The front edge of a shear's table, 2100 mm long between the side frames, needs a member that carries the 10 mm table top and closes the front; operators lean on it and lift sheets of about 50 kg over it. Its front face lies flush with the frames, 435 mm before the cutting line, and it rests on end plates and on three ribs, at the middle and 450 to either side. Two 25 mm rods of a pull-out sheet support pass through it 41 below the table's surface, 815 left and 560 right of the middle, each in a 40 mm sleeve welded to the front. Sixty a year.

The table's edge needs a support that is stiff both downward and forward, and that shows a smooth front. One angle does both: 8 mm S235, laser cut and bent once at an inner radius of 10. Its upper leg reaches 80 back under the table top and gives it a broad seat to be welded on. Its front leg hangs down to 113 below the table's surface, well past the rods.

With supports at most 580 apart, 8 mm is ample for a leaning operator, and it doesn't warp much when the sleeves are welded on.

The rod holes are 26, 1 mm larger than the rods, because the rods are guided by their sleeves and must not rub here. They are drilled through the sleeves after welding, on a mill whose spindle is first centred on each sleeve's bore. That bore is 28, for the rod's bush, and so doesn't guide a 26 drill: left to itself the drill could stray by 1, and the rod has only 0.5 of room all round. Edges that a hand meets are broken by 0.5.

The model, in CadQuery:

```python
"""Apron. Its edges are broken, but for those that the table top lies on."""

import cadquery as cq

EDGE_BREAK, THIN_EDGE_SHARE = 0.5, 0.2  # the chamfer on cut edges that a hand meets; on thin sheet, its share of the thickness
INNER = 1050
FRONT = -435
TOP_T = 10
APRON_T, APRON_BEND, APRON_LEG, APRON_BOTTOM = 8, 10, 80, -113
PULL_ROD_X, PULL_ROD_Z, PULL_ROD_D = (-815, 560), -41, 25

t = APRON_T
outer_bend = APRON_BEND + t

blank = (
    cq.Workplane("YZ", origin=(-INNER, 0, 0))
    .moveTo(FRONT, APRON_BOTTOM)
    .lineTo(FRONT, -TOP_T - outer_bend)
    .tangentArcPoint((outer_bend, outer_bend))
    .lineTo(FRONT + APRON_LEG, -TOP_T)
    .lineTo(FRONT + APRON_LEG, -TOP_T - t)
    .lineTo(FRONT + outer_bend, -TOP_T - t)
    .tangentArcPoint((-APRON_BEND, -APRON_BEND))
    .lineTo(FRONT + t, APRON_BOTTOM)
    .close()
    .extrude(2 * INNER)
)

# The edges round both faces of the sheet, without those across its thickness and those under the table top
piece = (
    blank.edges("<X or >X or <Z or >Y")
    .filter(lambda edge: abs(edge.Length() - t) > 1e-3 and edge.Center().z < -TOP_T - 1)
    .chamfer(min(EDGE_BREAK, THIN_EDGE_SHARE * t))
)

pull_rod_holes = (
    cq.Workplane("XZ", origin=(0, FRONT, 0))
    .pushPoints([(x, PULL_ROD_Z) for x in PULL_ROD_X])
    .circle((PULL_ROD_D + 1) / 2)
    .extrude(-APRON_T)
)

result = piece.cut(pull_rod_holes)
```
